- One of four upright posts that guide a lifting frame with 1,000 kg on it.
- Datum: the floor of the steel foot that the post stands in. The foot's bore is 30 mm, a press fit, 25 mm deep; its floor is 9 mm thick and can be reached from below.
- Two PTFE-lined bushes, 30 mm bore and 25 mm long, slide on the post. Over the whole stroke they cover it from 25 to 173 mm above the datum.
- A turning plate passes overhead, 186 mm up at its lowest.
- Worst load: about 480 N m of bending where the post leaves its foot, in a hard stop.
- Life: 400,000 strokes up and down, without oiling.
- Quantity: 4,000 a year.

Lined bushes that run dry need a hard, smooth, round partner. Hardened and ground 30 mm shafting is sold that way, so the post is sawn from it and only its ends are worked.

The length is 176 mm. That keeps the upper bush on full diameter at the top of the stroke, with 2 mm over, and stays 10 mm below the turning plate. Both ends have a 1 mm chamfer, to enter the foot and the bushes without scraping.

Bending settles the diameter: 480,000 / (π x 30³ / 32) = 181 MPa, well within hardened steel.

The press fit alone should not have to hold against a frame that drags on the post. An M10 thread, 20 mm deep in the soft core, takes a screw from under the foot.

The part in CadQuery (millimetres):

```python
"""Guide post."""

import cadquery as cq

CLEARANCE = 25
FLOOR_T = 5
FLOOR_Z = CLEARANCE + FLOOR_T
PAD_T = 9
PAD_Z = FLOOR_Z + PAD_T
GUIDE_D = 30
GUIDE_TOP = 220
GUIDE_SCREW = 10
FOOT_FLOOR = 5
PITCH = {3: 0.5, 4: 0.7, 5: 0.8, 6: 1, 8: 1.25, 10: 1.5}


def blind_threads(places, d, depth):
    """Tapped to that depth and drilled four pitches further."""
    core, drilled = d - PITCH[d], depth + 4 * PITCH[d]
    return places.cboreHole(core, d, depth, drilled)


length = GUIDE_TOP - PAD_Z - FOOT_FLOOR
post = (
    cq.Workplane("XY")
    .circle(GUIDE_D / 2)
    .extrude(length)
    .faces("<Z or >Z")
    .edges()
    .chamfer(1)
)
post = blind_threads(post.faces("<Z").workplane(), GUIDE_SCREW, 20)

result = post
```
